An air damper is set by hand with a screw that throttles its intake. I'd like you to draw that screw.

Depths run from the top of the damper's neck, which is anodised aluminium and often wet:

- 6.5 mm bore to 7 mm, for a 4 x 1.5 O-ring
- M4 x 0.7 thread to 15 mm
- 3.3 mm bore to 19 mm
- 1.5 mm orifice from 19 to 21 mm
- 2 mm air port from the side at 17.2 mm

The damper draws air in with up to 0.4 bar of suction. About three turns should cover everything from shut to at least 0.8 mm² open, and the setting must stay put in waves. A student may overtighten it. Above the neck there is a space 15 mm across, open at the top for a screwdriver. Below the orifice keep within 1 mm. We make five a year.

Brass would corrode the wet aluminium thread, so the screw is turned from PTFE-filled acetal, which doesn't seize in it either. The suction is slight, and plastic is strong enough for that, though not for a heavy hand on the screwdriver.

The tip tapers at 6° a side. One turn lifts it 0.7 mm and opens a gap of 0.7 × tan 6° = 0.074 mm, or 0.33 mm² round the orifice. Three turns give 0.89 mm². The taper starts at 2.4 mm across, which leaves an air passage round it in the 3.3 mm bore.

The 6.4 mm stem carries the O-ring in a groove with a 4 mm root. The 1.25 mm left for a 1.5 mm cord squeezes it by a sixth, which seals the thread and holds the setting.

An 11 mm head lands 0.3 mm after the taper touches, so overtightening can't crush the tip. Shut, the tip reaches about 0.4 mm past the orifice. The head has a 0.5 mm screwdriver slot, so narrow to keep a student from twisting the screw in two.

Once the head has landed, the 3 mm relief above the thread gives way at about 0.3 N·m on the driver, and a 5.5 mm blade, which fits a 1 mm slot, can put in about 0.5 N·m before it tears out. The 0.5 mm slot takes blades up to 3 mm wide, which tear out of the plastic first, at about 70 MPa × 1 mm × (3 mm)² / 4 = 0.16 N·m. That spoils the middle of the slot and leaves the damper shut, but the screw stays whole: a 10 mm wide strip of 0.4 mm steel still grips the slot's ends and turns it out. Each damper therefore needs a spare screw.

CAD program (FreeCAD, mm):

```python
"""Needle. Throttles the air that the piston draws in. Its origin is under its head."""

from math import radians, tan
import FreeCAD as App
import Part
from FreeCAD import Vector

ORIFICE_D = 1.5
NEEDLE_THREAD_D = 4
SEAT_DEPTH = 19
NEEDLE_HEAD_D, NEEDLE_HEAD, NEEDLE_HEAD_GAP = 11, 2, 0.3  # the head lands just after the taper seats, and saves it from being crushed
NEEDLE_SLOT, NEEDLE_SLOT_DEPTH = 0.5, 1  # takes only small blades, which tear out before the relief breaks
NEEDLE_STEM_D, NEEDLE_STEM = 6.4, 7
NEEDLE_THREAD_END, NEEDLE_SHANK_D, NEEDLE_TIP_D, NEEDLE_TAPER = 14.5, 2.4, 1, 6
O_RING_BORE = 4
O_RING_GROOVE = 2
O_RING_DOWN = 4.5
NEEDLE_RELIEF_D, NEEDLE_RELIEF_WIDTH = 3, 1.5
NEEDLE_SEAT = SEAT_DEPTH + NEEDLE_HEAD_GAP
NEEDLE_LENGTH = NEEDLE_SEAT + (ORIFICE_D - NEEDLE_TIP_D) / 2 / tan(radians(NEEDLE_TAPER))
NEEDLE_TAPER_START = NEEDLE_SEAT - (NEEDLE_SHANK_D - ORIFICE_D) / 2 / tan(radians(NEEDLE_TAPER))

profile = [
    (0, NEEDLE_HEAD),
    (0, -NEEDLE_LENGTH),
    (NEEDLE_TIP_D / 2, -NEEDLE_LENGTH),
    (NEEDLE_SHANK_D / 2, -NEEDLE_TAPER_START),
    (NEEDLE_SHANK_D / 2, -NEEDLE_THREAD_END),
    (NEEDLE_THREAD_D / 2, (NEEDLE_THREAD_D - NEEDLE_SHANK_D) / 2 - NEEDLE_THREAD_END),
    (NEEDLE_THREAD_D / 2, -NEEDLE_STEM - NEEDLE_RELIEF_WIDTH),
    (NEEDLE_RELIEF_D / 2, -NEEDLE_STEM - NEEDLE_RELIEF_WIDTH),
    (NEEDLE_RELIEF_D / 2, -NEEDLE_STEM),
    (NEEDLE_STEM_D / 2, -NEEDLE_STEM),
    (NEEDLE_STEM_D / 2, -O_RING_DOWN - O_RING_GROOVE / 2),
    (O_RING_BORE / 2, -O_RING_DOWN - O_RING_GROOVE / 2),
    (O_RING_BORE / 2, -O_RING_DOWN + O_RING_GROOVE / 2),
    (NEEDLE_STEM_D / 2, -O_RING_DOWN + O_RING_GROOVE / 2),
    (NEEDLE_STEM_D / 2, 0),
    (NEEDLE_HEAD_D / 2, 0),
    (NEEDLE_HEAD_D / 2, NEEDLE_HEAD),
]
points = [Vector(x, 0, z) for x, z in profile]
face = Part.Face(Part.makePolygon(points + points[:1]))
needle = face.revolve(Vector(0, 0, 0), Vector(0, 0, 1), 360)

slot = Part.makeBox(2 * NEEDLE_HEAD_D, NEEDLE_SLOT, NEEDLE_SLOT_DEPTH,
                    Vector(-NEEDLE_HEAD_D, -NEEDLE_SLOT / 2, NEEDLE_HEAD - NEEDLE_SLOT_DEPTH))
needle = needle.cut(slot)

result = needle
Part.show(result)
```
